Please design a bracket that holds a robot's moving parts upright on its chassis. Chassis top is z = 0.

- Chassis screws, M2.5, at (x, y): -11.5, 5.8; -11.8, -7.3; 14.2, -4.9.
- The upright fitting bears on the plane y = 6.2, above z = 4. Two M3 screws hold it, along y, at x -5 and 11.4, z 14.4.
- Between these two screws a link 8 mm wide swings through, down to z = 7.

A servo's horn can push either M3 screw with 98 N along y. Pupils take the bracket on and off many times, in dry rooms, and its mass rides on the robot. One per kit, 3,000 a year.

Two lugs on a plate answer this, milled in one piece from 6061-T6 and anodised against handling. The plate is 3.8 mm thick. It has an ear at one corner, because the hole at y = -7.3 would break out of a straight edge at -8.5.

The lugs are 6.8 mm wide and 4.4 mm thick. The gap between them is 9.6 mm and goes down to z = 5.6, with R2.5 at its corners, so the link passes. With 98 N on one screw, the lug's foot sees 98 x 8.8 / (6.8 x 4.4^2 / 6) = 39 MPa, far below yield.

The fitting needs the rear face flat, so both gussets stand in front, with a 1 mm fillet between them. The larger gusset runs 3.5 mm out from its lug. At 4.5 mm its toe would be at y = -2.7, but the 5 mm pan head of the chassis screw at 14.2, -4.9 reaches y = -2.4 and couldn't seat flat; at 3.5 mm the toe clears the head by 0.7 mm. No cutter can mill a sharp corner where the gussets' inner sides meet the lugs and the plate, so these corners have R1, like the fillet. The M3 holes are 3.2 mm and the M2.5 holes 2.8 mm, each with a small countersink that leads the screw in. There are also three small blind holes in the edges. The 2.4 mm one is 2 mm deep, which leaves a wall of 0.65 mm to the M2.5 hole at -11.5, 5.8; at 3 mm deep it would stop only 0.09 mm from that hole.

The part in build123d (millimetres):

```python
"""Clevis bracket."""

import math
from build123d import *

EDGE = 0.3
CLEVIS_X, CLEVIS_HALF, CLEVIS_BASE, CLEVIS_EAR = (-15, 17), 8.5, 3.8, (-8.6, -10.8)
FORK_X, FORK_Y, FORK_TOP, FORK_LUG, FORK_FLOOR, FORK_R, FORK_HOLE_Z = (-8.4, 14.8), (1.8, 6.2), 17.8, 6.8, 5.6, 2.5, 14.4
FORK_EYES = [(FORK_X[0] + FORK_LUG / 2, FORK_HOLE_Z), (FORK_X[1] - FORK_LUG / 2, FORK_HOLE_Z)]
CLEVIS_HOLES, CLEVIS_HOLE = [(-11.5, 5.8), (-11.8, -7.3), (14.2, -4.9)], 2.8
GUSSETS = [(FORK_X[0], 1.5, 3, 2), (10.2, 4.6, 3.5, 4.5)]  # x, width, run, rise; the second stops short of a chassis screw's head
CLEVIS_END_HOLE, CLEVIS_EAR_HOLE, CLEVIS_LUG_HOLE = (3.2, 1.9, 2.4, 2), (-10.8, 1.9, 1.2, 1.2), (4.6, 6.6, 1, 1)  # place, z, diameter, depth
BRACKET_R = 2
BRACKET_FILLET = 1
EYE = 3.2
SINK = 0.6
DOWN = (Align.CENTER, Align.CENTER, Align.MAX)


def rounded(corners, play=0):
    """A face through corners (x, y, radius), drawn in all round by play."""
    if sum(a[0] * b[1] - a[1] * b[0] for a, b in zip(corners, corners[1:] + corners[:1])) < 0:
        corners = corners[::-1]
    points, arcs = [Vector(x, y) for x, y, _ in corners], []
    for k, here in enumerate(points):
        come, go = (here - points[k - 1]).normalized(), (points[(k + 1) % len(points)] - here).normalized()
        turn = math.atan2(come.cross(go).Z, come.dot(go))
        inward = Vector(-come.Y - go.Y, come.X + go.X).normalized()
        here, radius = here + inward * (play / math.cos(turn / 2)), corners[k][2] and max(corners[k][2] - math.copysign(play, turn), 0)
        run, rise = radius * abs(math.tan(turn / 2)), math.copysign(radius * (1 / math.cos(turn / 2) - 1), turn)
        arcs.append((here - come * run, here + inward * rise, here + go * run))
    with BuildSketch() as face:
        with BuildLine():
            for before, arc in zip(arcs[-1:] + arcs, arcs):
                if (arc[0] - before[2]).length > 1e-6:
                    Line(before[2], arc[0])
                if (arc[2] - arc[0]).length > 1e-6:
                    ThreePointArc(*arc)
        make_face()
    return face.sketch


def upright(front, back, face, plain):
    """A wall from a face drawn in x and z. Its edges are broken down to the height plain, where the cutter must leave off"""
    with BuildPart() as part:
        extrude(Plane.XZ.offset(-back) * face, back - front)
        chamfer([edge for end in (0, -1) for edge in part.faces().sort_by(Axis.Y)[end].edges()], EDGE)
        with BuildPart() as root:
            extrude(Plane.XZ.offset(-back) * face, back - front)
            split(bisect_by=Plane.XY.offset(plain), keep=Keep.BOTTOM)
    return part.part


def sunk_holes(plane, places, d, deep):
    """What countersunk holes take out, from that plane."""
    with BuildPart() as holes:
        with Locations(plane), Locations(places):
            Cylinder(d / 2, deep, align=DOWN)
            Cone(d / 2, (d + SINK) / 2, SINK / 2, align=DOWN)
    return holes.part


def coved_room(start, end, y, z):
    """What the cutter takes out between two gussets, in front of a wall at y and above a floor at z; its round edges leave the fillets."""
    with BuildPart() as room:
        with Locations((start, y, z)):
            Box(end - start, 9, 9, align=(Align.MIN, Align.MAX, Align.MIN))
        fillet(room.edges(), BRACKET_FILLET)
    return room.part


(x0, x1), (ear_x, ear_y), (f0, f1) = CLEVIS_X, CLEVIS_EAR, FORK_X
with BuildPart() as clevis:
    extrude(rounded([(x0, CLEVIS_HALF, 1.5), (x0, ear_y, BRACKET_R), (ear_x, ear_y, 0.6), (ear_x, -CLEVIS_HALF, 1.6), (x1, -CLEVIS_HALF, 1.5), (x1, CLEVIS_HALF, 1.5)]), CLEVIS_BASE)
    chamfer(clevis.faces().sort_by(Axis.Z)[-1].edges(), EDGE)
    fork = [(f0, CLEVIS_BASE, 0), (f0, FORK_TOP, BRACKET_R), (f0 + FORK_LUG, FORK_TOP, BRACKET_R), (f0 + FORK_LUG, FORK_FLOOR, FORK_R),
            (f1 - FORK_LUG, FORK_FLOOR, FORK_R), (f1 - FORK_LUG, FORK_TOP, BRACKET_R), (f1, FORK_TOP, BRACKET_R), (f1, CLEVIS_BASE, 0)]
    add(upright(*FORK_Y, rounded(fork), CLEVIS_BASE + GUSSETS[1][3] + BRACKET_FILLET))
    inner, spare = (f0 + GUSSETS[0][1], GUSSETS[1][0]), 1.5 * BRACKET_FILLET  # the gussets' inner sides, and the stock that the fillets are cut from
    for start, end, run, rise in ((f0, inner[0] + spare, *GUSSETS[0][2:]), (inner[1] - spare, f1, *GUSSETS[1][2:]), (*inner, spare, spare)):
        with BuildSketch(Plane.YZ.offset(start)):
            Polygon((FORK_Y[0] - run, CLEVIS_BASE), (FORK_Y[0], CLEVIS_BASE), (FORK_Y[0], CLEVIS_BASE + rise), align=None)
        extrude(amount=end - start)
    add(coved_room(*inner, FORK_Y[0], CLEVIS_BASE), mode=Mode.SUBTRACT)
    add(sunk_holes(Plane.XY.offset(CLEVIS_BASE), CLEVIS_HOLES, CLEVIS_HOLE, CLEVIS_BASE), mode=Mode.SUBTRACT)
    add(sunk_holes(Plane.XZ.offset(-FORK_Y[0]), FORK_EYES, EYE, FORK_Y[1] - FORK_Y[0]), mode=Mode.SUBTRACT)
    for x, (y, z, d, deep) in ((x0, CLEVIS_END_HOLE), (f0, CLEVIS_LUG_HOLE)):
        with Locations(Plane((x, y, z), z_dir=(-1, 0, 0))):
            Cylinder(d / 2, deep, align=DOWN, mode=Mode.SUBTRACT)
    x, z, d, deep = CLEVIS_EAR_HOLE
    with Locations(Plane((x, ear_y, z), z_dir=(0, -1, 0))):
        Cylinder(d / 2, deep, align=DOWN, mode=Mode.SUBTRACT)

result = clevis.part
```
